This part hangs a steered drive wheel in a truck's chassis and holds its steering drive. Datum: the steering axis and the part's underside; x right, y rearward.
- Below: a slewing bearing, 240 mm outside, to be centred; twelve M8 screws come up on a 217 mm circle, the first at 15°. Its inner ring, 178 mm across, turns, and cables pass up its bore.
- Above: a steering gearbox at y -168, pilot 90 mm, 101 mm square flange, four M8 on 120 mm.
- Above: an encoder at x 81, y 140, pilot 36 mm, four M5 at ±26 mm.
- Below: two end stops at x ±159, y -43, each held by an M12 screw.
- Chassis pads: M12 threads at x ±383, y ±60 and ±180.
- Wheel load up to 10 kN, braking included.
- 20 a year.

Gear mesh depends on how well bearing, gearbox and encoder sit to each other, so one plate locates all three. The outline, 800 x 430 mm in 20 mm S235, is cut by laser. Both pilots and a 3 mm deep recess for the bearing are then milled in one set-up.

A 184 mm hole clears the turning inner ring by 3 mm all round and lets the cables through. The gearbox pilot would leave only 2 mm to the front edge, so a 140 mm wide tongue carries the plate 18 mm further forward.

Thickness: the bearing spreads 10 kN round its screw circle, so each half acts on average 70 mm from the centre line. That is 313 mm inside each screw row, 1,565 N m. At the centre line, after the holes, about 174 mm of width remains, part of it 17 mm thick. That gives about 158 MPa against a yield of 225 MPa, without counting the bearing's own stiffness.

CAD program (CadQuery, mm):

```python
"""Drive plate."""

import math
import cadquery as cq

SLEW = (115, 240, 28)  # crossed roller bearing: bore, outside, width
SLEW_SPLIT = 178
SLEW_PCD_OUT = 217
SLEW_HOLES = 12
SLEW_SEAT, SLEW_SEAT_D = 3, SLEW[1] + 0.15  # the outer ring is centred in a recess of the drive plate
BIG_M = 3
GEAR_TEETH = 90
STEER_TEETH = 22
DRIVE_PLATE = (400, 215, 20)
STEER_CENTRES = BIG_M * (GEAR_TEETH + STEER_TEETH) / 2
STEER_STOP_R = 165
STEER_STOP_ANGLE = 105
PAD_HOLE_X = 383
PAD_YS = (-180, -60, 60, 180)
ANGLE_UNIT = dict(d=58, l=45, flange=(64, 7), screw=26, pilot=36, nose=7.5, shaft=10, shaft_l=32, flat=4.5)
ANGLE_BEARING = 60
ANGLE_TEETH = 18
STEER_UNIT = dict(d=94, l=110, flange=(101, 10), pilot=90, nose=30, pcd=120, tap=8, shaft=32, shaft_l=88, key=(10, 45, 60), end=(10, 42, 4), motor=60, motor_l=110)
CLEAR = {3: 3.4, 4: 4.5, 5: 5.5, 6: 6.6, 8: 9, 10: 11, 12: 13.5, 16: 17.5}


def sin(degrees):
    return math.sin(math.radians(degrees))


def cos(degrees):
    return math.cos(math.radians(degrees))


def both(size):
    return -size, size


def grid(us, vs):
    return [(u, v) for u in us for v in vs]


def corners(u, v, about=(0, 0)):
    return grid((about[0] - u, about[0] + u), (about[1] - v, about[1] + v))


def ring(pcd, count, first=0, about=(0, 0)):
    return [(about[0] + pcd / 2 * cos(a), about[1] + pcd / 2 * sin(a)) for a in (first + 360 / count * k for k in range(count))]


STEER_STOPS = [(s * STEER_STOP_R * sin(STEER_STOP_ANGLE), STEER_STOP_R * cos(STEER_STOP_ANGLE)) for s in both(1)]
ANGLE_AT = ring(BIG_M * (GEAR_TEETH + ANGLE_TEETH), 1, ANGLE_BEARING)[0]

motor = (0, -STEER_CENTRES)
tab = (
    cq.Workplane("XY")
    .center(0, -(STEER_CENTRES + 65) / 2)
    .rect(2 * 70, STEER_CENTRES + 65)
    .extrude(DRIVE_PLATE[2])
    .edges("|Z")
    .fillet(12)
)
seat = cq.Workplane("XY").circle(SLEW_SEAT_D / 2).extrude(SLEW_SEAT)

plate = (
    cq.Workplane("XY")
    .rect(2 * DRIVE_PLATE[0], 2 * DRIVE_PLATE[1])
    .extrude(DRIVE_PLATE[2])
    .edges("|Z")
    .fillet(20)
    .union(tab)
    .faces(">Z")
    .workplane(origin=(0, 0, 0))
    .hole(SLEW_SPLIT + 2 * 3)
    .pushPoints(ring(SLEW_PCD_OUT, SLEW_HOLES, 15))
    .hole(8)
    .pushPoints(grid(both(PAD_HOLE_X), PAD_YS) + STEER_STOPS)
    .hole(CLEAR[12])
    .pushPoints([motor])
    .hole(STEER_UNIT["pilot"])
    .pushPoints(ring(STEER_UNIT["pcd"], 4, 45, motor))
    .hole(STEER_UNIT["tap"])
    .pushPoints([ANGLE_AT])
    .hole(ANGLE_UNIT["pilot"])
    .pushPoints(corners(ANGLE_UNIT["screw"], ANGLE_UNIT["screw"], ANGLE_AT))
    .hole(5)
    .cut(seat)
)

result = plate
```
